The turret carries a robot's arm and turns it endlessly on the hull. Datum: turning axis, lower face of its bearing; mm.

- Crossed roller bearing 50 × 66 × 8 at height 0–8. An O-ring 54 × 1.5 above it seals against the turret.
- The fixed base round it ends at height 15, 84 across.
- A gear, centred by its bore of 30, is screwed on from below with six M4 on a 40 circle, and must clamp the bearing's inner ring.
- A slip ring, 12.4 across, rises inside to height 12. Its rotor, 5 across, rises to 18, and the turret turns it through a soft sleeve 7 across and 5 long. Its wires go on to the shoulder's centre.
- A magnet 2 across gives a switch on the hull the turret's zero. It sits in the spindle's lower end, 12.7 from the axis, 48° from left toward the rear.
- Shoulder axis: level, 60 up, 10 ahead. Its joint mates on a plane 5 to the right: pilot 40, seven M5 on a 24 circle, O-ring 44 × 1.5.
- A camera box on the left stands on two M3 screws, 15 and 25 from the axis, 25 and 17 behind it.
- Peak torque: 120 N m at the shoulder, 20 N m about the turning axis.
- IP67. 150 a year.

Spindle and shoulder cheek are one piece of 7075, so no bolted joint lies between the two. The spindle is turned; the cheek is then milled from above and from both sides.

The cheek is 10 mm thick and 44 mm wide at its neck. The 120 N m peak bends it in its own plane: 120 000 / (10 × 44² / 6) gives 37 MPa in the full section, and about 47 MPa at the joint, where the screw holes and a recess for their heads weaken it.

A disc 80 mm across lies 1 mm above the base and keeps stones off the O-ring. The gear's seat lies 0.2 mm inside the bearing's lower face, so the screws clamp the ring. A 21 mm bore leaves room round the slip ring, and blind holes between the screws lighten the spindle.

On the shoulder side, a 44 mm land stands 4 mm high, with a 20° taper that leads the O-ring on. The wires run in a channel 7 mm deep in the opposite face, under a thin cover. The channel takes the place of an eighth screw.

The part in CadQuery (millimetres):

```python
"""Turret. It turns about z, and its bearing's lower face lies at z = 117; ahead is -y and left is +x."""

import math
import cadquery as cq

LEAD_ANGLE = 20
LAND_LEAD = 0.9
TURRET_BEARING_Z, TURRET_BEARING, TURRET_LAND = 117, (50, 66, 8), 54
DISC_D, DISC_Z, DISC_TOP, TURRET_BORE = 80, 133, 139, 6
TURRET_GEAR_CIRCLE = 40
TURRET_PLATE_Z = 99
TURRET_PLATE_THICK = 4
TURRET_SLIP_LONG = 26
SLIP_SLEEVE = (7, 5)
CLAMP_GAP = 0.2
INDEX_D = 2
TURRET_INDEX = (12.7, 48)
CAMERA_FOOT_SCREWS = ((15, 25), (25, 17))
SHOULDER_Y = -10
SHOULDER_Z = 177
CHEEK = 10
S_BEARING = 4
HARNESS_HOLE = 7
SHOULDER_BEARING, SHOULDER_LAND, SHOULDER_OUT, SHOULDER_SCREWS = 40, 44, 24, 8
OUTPUT_SEAT = 6.5  # how deep in the cheek the heads of the output screws bear
LEAD_SLOPE = math.tan(math.radians(LEAD_ANGLE))
PITCH = {2.5: 0.45, 4: 0.7}  # ISO coarse threads
CLEAR = {5: 5.5}  # ISO 273 medium
DRUM_X = -CHEEK / 2
CHEEK_WAY = (0, 154)  # where the turret's bore meets the wire channel in its cheek
CHEEK_ANGLE = math.degrees(math.atan2(CHEEK_WAY[1] - SHOULDER_Z, CHEEK_WAY[0] - SHOULDER_Y))
CHEEK_COVER_SCREWS = ((SHOULDER_Y - 16, 155), (SHOULDER_Y + 18.5, 162))


def polar(r, angle):
    return r * math.cos(math.radians(angle)), r * math.sin(math.radians(angle))


def ring(d, count, start=0):
    return [polar(d / 2, start + 360 * k / count) for k in range(count)]


def holes(points, d, z0, z1, plane="XY"):
    return cq.Workplane(plane).workplane(offset=z0).pushPoints(points).circle(d / 2).extrude(z1 - z0)


def tapped(points, d, z0, depth, plane="XY"):
    """Blind threads from z0 to z0 + depth, with the tap drill two pitches deeper."""
    drill = depth + math.copysign(2 * PITCH[d], depth)
    return holes(points, d, z0, z0 + depth, plane).union(holes(points, d - PITCH[d], z0, z0 + drill, plane))


r, axis, seat = SHOULDER_LAND / 2, (SHOULDER_Y, SHOULDER_Z), TURRET_BEARING_Z + TURRET_BEARING[2]
front, rear = SHOULDER_Y - r, SHOULDER_Y + r
slip_top = TURRET_PLATE_Z + TURRET_PLATE_THICK + TURRET_SLIP_LONG + 0.5
end, shoulder, bore = TURRET_BEARING_Z - 3, TURRET_BEARING_Z + CLAMP_GAP, 10.5

# spindle and disc
spindle = (
    cq.Workplane("XZ")
    .polyline([
        (bore, end), (14.98 - 0.5, end), (14.98, end + 0.5), (14.98, shoulder),
        (TURRET_BEARING[0] / 2 - 0.5, shoulder), (TURRET_BEARING[0] / 2, shoulder + 0.5), (TURRET_BEARING[0] / 2, seat),
        (TURRET_LAND / 2 - 0.5, seat), (TURRET_LAND / 2, seat + 0.5), (TURRET_LAND / 2, DISC_Z),
        (DISC_D / 2 - 0.5, DISC_Z), (DISC_D / 2, DISC_Z + 0.5), (DISC_D / 2, DISC_TOP),
        (0, DISC_TOP), (0, slip_top), (bore, slip_top),
    ])
    .close()
    .revolve(360, (0, 0, 0), (0, 1, 0))
)

# cheek, with its foot rounded into the disc
cheek = (
    cq.Workplane("YZ")
    .moveTo(front - 7, DISC_TOP - 1)
    .lineTo(rear + 22, DISC_TOP - 1)
    .lineTo(rear + 22, DISC_TOP)
    .lineTo(rear + 16, DISC_TOP)
    .lineTo(rear, DISC_TOP + 12)
    .lineTo(rear, SHOULDER_Z)
    .threePointArc((SHOULDER_Y, SHOULDER_Z + r), (front, SHOULDER_Z))
    .lineTo(front, DISC_TOP + 7)
    .tangentArcPoint((front - 7, DISC_TOP), relative=False)
    .close()
    .extrude(CHEEK / 2, both=True)
    .edges(cq.selectors.BoxSelector((-1, rear - 1, DISC_TOP - 0.5), (1, rear + 17, DISC_TOP + 13)))
    .fillet(7)
)

# seal land round the shoulder's bearing
bearing_r = (SHOULDER_BEARING + 0.04) / 2
land = (
    cq.Workplane("XY", origin=(DRUM_X, SHOULDER_Y, SHOULDER_Z))
    .polyline([
        (0, bearing_r), (0, r), (LAND_LEAD - S_BEARING, r),
        (-S_BEARING, r - LAND_LEAD * LEAD_SLOPE),  # the tapered end leads the O-ring on
        (-S_BEARING, bearing_r + 0.3), (0.3 - S_BEARING, bearing_r),
    ])
    .close()
    .revolve(360, (0, 0, 0), (1, 0, 0))
)

turret = spindle.union(cheek).union(land)

# output screws; the wire channel takes the place of one
output_screws = [(SHOULDER_Y + y, SHOULDER_Z + z) for y, z in ring(SHOULDER_OUT, SHOULDER_SCREWS, CHEEK_ANGLE)[1:]]
turret = (
    turret
    .cut(holes([axis], SHOULDER_OUT + 9.4, CHEEK / 2, CHEEK / 2 - OUTPUT_SEAT, "YZ"))
    .cut(holes(output_screws, CLEAR[5], CHEEK / 2, DRUM_X, "YZ"))
    .cut(holes([axis], HARNESS_HOLE, CHEEK / 2, DRUM_X, "YZ"))
)

# wire channel and bore
channel = (
    cq.Workplane("YZ")
    .workplane(offset=CHEEK / 2)
    .center((SHOULDER_Y + CHEEK_WAY[0]) / 2, (SHOULDER_Z + CHEEK_WAY[1]) / 2)
    .slot2D(math.dist(axis, CHEEK_WAY) + 6.2, 6.2, CHEEK_ANGLE)
    .extrude(-7)
)
turret = (
    turret
    .cut(channel)
    .cut(holes([(0, 0)], TURRET_BORE, slip_top, CHEEK_WAY[1] + 2))
    .cut(holes([(0, 0)], SLIP_SLEEVE[0], slip_top, slip_top + SLIP_SLEEVE[1]))
)

turret = (
    turret
    .cut(holes([polar(*TURRET_INDEX)], INDEX_D + 0.05, end, end + 2))
    .cut(tapped(CHEEK_COVER_SCREWS, 2.5, CHEEK / 2, -6, "YZ"))
    .cut(tapped(ring(TURRET_GEAR_CIRCLE, 6), 4, shoulder, 9))
    .cut(holes(ring(TURRET_GEAR_CIRCLE - 1, 6, 30), 7, shoulder, DISC_Z - 2))  # lighten the spindle
    .cut(holes(CAMERA_FOOT_SCREWS, 3, DISC_Z, DISC_TOP))
)

result = turret
```
